On a driverless stacker that a fitter can also steer on foot, this part carries the tiller's bearing housing 340 mm in front of a steel bulkhead. From the tiller's upright axis, the housing has a 122 mm flange, 10 mm thick, with four M8x25 screws on a 106 mm circle at 45°; an angle sensor hangs underneath on two M4 screws 30 mm to each side; a circlip 33 mm across is fitted to the spindle from below; a cable in a 16 mm way passes 130 mm behind the axis; and a 10 mm gusset supports the underside over the last 200 mm before the bulkhead. The fitter may lean with 400 N on the tiller's end, 430 mm ahead of the axis, the covers leave 134 mm of width, and 200 are needed a year.

This is a cantilever with a pattern of holes, so I cut it from S355 plate by laser, drill and tap the six screw holes, whose cores of 3.3 and 6.8 mm are too small for the laser in 15 mm plate, and weld its rear edge to the bulkhead. It is 124 mm wide, just more than the housing's flange.

Behind the housing, the worst section is at the cable hole, just ahead of the gusset. There 400 N acts 560 mm away, which is 224 N m. With 108 mm of width left, a 15 mm plate sees 55 MPa. The same 15 mm gives the M8 screws their full reach of thread beyond the flange, so no nuts are needed where the sensor hangs.

A 40 mm hole on the axis lets the circlip and its pliers in from below, and leaves the spindle's end open to the sensor. The front corners are rounded by 20 mm.

CAD program (CadQuery, mm):

```python
"""Tiller shelf."""

import cadquery as cq

LUG_T = 15
BULKHEAD_Y = 600
COVER_WAYS = [(0, 390, 16), (150, 542, 50), (360, 535, 70), (235, 568, 50)]  # x, y, diameter
TILLER_Y = 260
HOUSING_PCD = 106

plate = (
    cq.Workplane("XY", origin=(0, -62, 0))
    .box(2 * 62, BULKHEAD_Y - TILLER_Y + 62, LUG_T, centered=(True, False, False))
    .edges("|Z").edges("<Y").fillet(20)
    .faces(">Z").workplane(origin=(0, 0, 0))
    .hole(40)
    .polarArray(HOUSING_PCD / 2, 45, 360, 4).hole(8)
    .pushPoints([(30, 0), (-30, 0)]).hole(4)
    .pushPoints([(0, COVER_WAYS[0][1] - TILLER_Y)]).hole(16)
)

result = plate
```
